- Hollow pivot on the undriven side of a robot's shoulder.
- Datum: its seat on the support cheek, z toward the arm.
- Cheek: 111 mm hole, eight M4 threads on a 120 circle, all in a 129 mm recess that takes the flange. The hole can be 0.35 mm off the shoulder's true axis.
- Arm: seal with a 110 mm lip, z 10 to 17; bearing with a 110 mm bore, z 17.5 to 25.5.
- Through the middle: a 70 mm motor brake with a harness up to 9.5 mm thick beside it.
- The motor, 106.5 mm across its corners, must come out this way once the pivot is removed.
- Load: 3.7 kN radial at peak torque; 15 kN or more in a rare overrun, after which the pivot may be centred again.
- Splashes reach the seal; 1,000 made a year.

A seal lip and a bearing run on the same surface, so the sleeve is turned from C45 and nickel plated against wear and rust.

The bore is 104 mm, which leaves a 3 mm wall and 17 mm beside the brake for the harness. The seat is 110.01 mm over the nickel: a light press that holds the ring, yet lets it slide into place.

A 128 mm flange, 3 mm thick, takes eight M4 screws in 5 mm holes. That allows 0.5 mm of shift, more than the 0.35 mm error, so the bearing centres the sleeve before tightening. At 4 kN each the screws then hold 8 × 4 × 0.15 = 4.8 kN by friction, above the 3.7 kN of normal work. In an overrun the sleeve may slip until it meets the cheek, and is then centred again.

Two M4 threads in the flange jack the sleeve out, which opens the way for the motor.

The model, in build123d:

```python
"""J2 sleeve."""

import math
from typing import NamedTuple
from build123d import *

X, Y, Z = Vector(1, 0, 0), Vector(0, 1, 0), Vector(0, 0, 1)
TIGHT = 0.02
PITCH, FINE = {3: 0.5, 4: 0.7, 5: 0.8, 6: 1, 8: 1.25, 10: 1.5}, 1  # coarse threads; a fine one, not used here
CLEARANCE, WIDE_HOLE = {3: 3.4, 4: 4.5, 5: 5.5, 6: 6.6, 8: 9, 10: 11}, {3: 3.6, 4: 5}
DRILL_POINT = 140


def turned(profile, on=Plane.XY):
    """A body of revolution about the plane's normal, through (diameter, height) corners."""
    return Solid.revolve(Face(Wire.make_polygon([on.from_local_coords((d / 2, 0, z)) for d, z in profile])), 360, Axis(on.origin, on.z_dir))


def facing(at, way):
    """The plane through a point that looks along an axis."""
    return Plane(origin=at, x_dir=Y if abs(way.X) > 0.5 else X, z_dir=way)


def ring(at, way, circle, count, start=None):
    """Points on a bolt circle; unless told otherwise they straddle the plane's axes."""
    angles = [math.radians((180 / count if start is None else start) + k * 360 / count) for k in range(count)]
    return [facing(at, way).from_local_coords((circle / 2 * math.cos(a), circle / 2 * math.sin(a))) for a in angles]


class Holes(NamedTuple):
    """Like holes: their mouths, the way out, the screw's or pin's size, depth, and "clear", "wide" for a piece that floats, "tap", "ream", or "press" for a pin that is tight."""
    points: list
    way: Vector
    size: float
    depth: float
    kind: str
    fine: bool = False

    @property
    def pitch(self):
        return FINE if self.fine else PITCH.get(self.size, 0)

    @property
    def drill(self):
        return {"clear": CLEARANCE.get(self.size), "wide": WIDE_HOLE.get(self.size), "tap": round(self.size - self.pitch, 1)}.get(self.kind, self.size - 0.2)

    @property
    def d(self):
        return {"clear": self.drill, "wide": self.drill, "press": self.size - TIGHT}.get(self.kind, self.size)

    @property
    def drilled(self):
        """How deep the drill's full diameter goes."""
        return self.depth + (2 * self.pitch if self.kind == "tap" else 1)

    @property
    def tip(self):
        return self.drilled + self.drill / 2 / math.tan(math.radians(DRILL_POINT / 2))

    def cutters(self):
        step = [(self.drill, -self.depth), (self.d, -self.depth)] if self.d > self.drill else []
        return [turned([(0, -self.tip), (self.drill, -self.drilled), *step, (self.d, 0), (0, 0)], facing(p, self.way)) for p in self.points]


def cut(*features):
    """Takes machined features out of the part being built."""
    add([cutter for feature in features for cutter in feature.cutters()], mode=Mode.SUBTRACT)


class Sleeve(NamedTuple):
    """The hollow pivot on the undriven side of a fork; z = 0 is its flange's seat. It is a light press in its bearing and floats in the cheek, so that the bearing puts it on the joint's true axis."""
    d: float
    bore: float
    flange_d: float
    circle: float
    screws: int
    length: float

    @property
    def way_in(self):
        return self.d + 2 * SLEEVE_FLOAT


J2_SLEEVE = Sleeve(110, 104, 128, 120, 8, 25.5)
SLEEVE_FLANGE = 3
SLEEVE_FLOAT, SLEEVE_SCREW = 0.5, 4
SLEEVE_TIGHT = 0.01  # over the nickel, for which the seat is turned under size: the thin ring slides on, and so finds its place along the axis


def sleeve_holes(sleeve):
    return Holes(ring(Z * -SLEEVE_FLANGE, -Z, sleeve.circle, sleeve.screws), -Z, SLEEVE_SCREW, SLEEVE_FLANGE, "wide")


def jacking_threads(sleeve):
    return Holes(ring(Z * -SLEEVE_FLANGE, -Z, sleeve.circle, 2, 0), -Z, SLEEVE_SCREW, SLEEVE_FLANGE + 2 * PITCH[SLEEVE_SCREW], "tap")


def sleeve_profile(sleeve, over=SLEEVE_TIGHT):
    """Outside and inside, each from the tip to the flange; the seat is so much over the bearing's nominal bore."""
    d = sleeve.d + over
    return ([(d - 1.5, sleeve.length), (d, sleeve.length - 1.5), (d, 0), (sleeve.flange_d, 0), (sleeve.flange_d, -SLEEVE_FLANGE)],
            [(sleeve.bore + 1, sleeve.length), (sleeve.bore, sleeve.length - 0.5), (sleeve.bore, 1 - SLEEVE_FLANGE), (sleeve.bore + 2, -SLEEVE_FLANGE)])


sleeve = J2_SLEEVE

outside, inside = sleeve_profile(sleeve)
with BuildPart() as part:
    add(turned(outside + inside[::-1]))
    cut(sleeve_holes(sleeve), jacking_threads(sleeve))

result = part.part
```
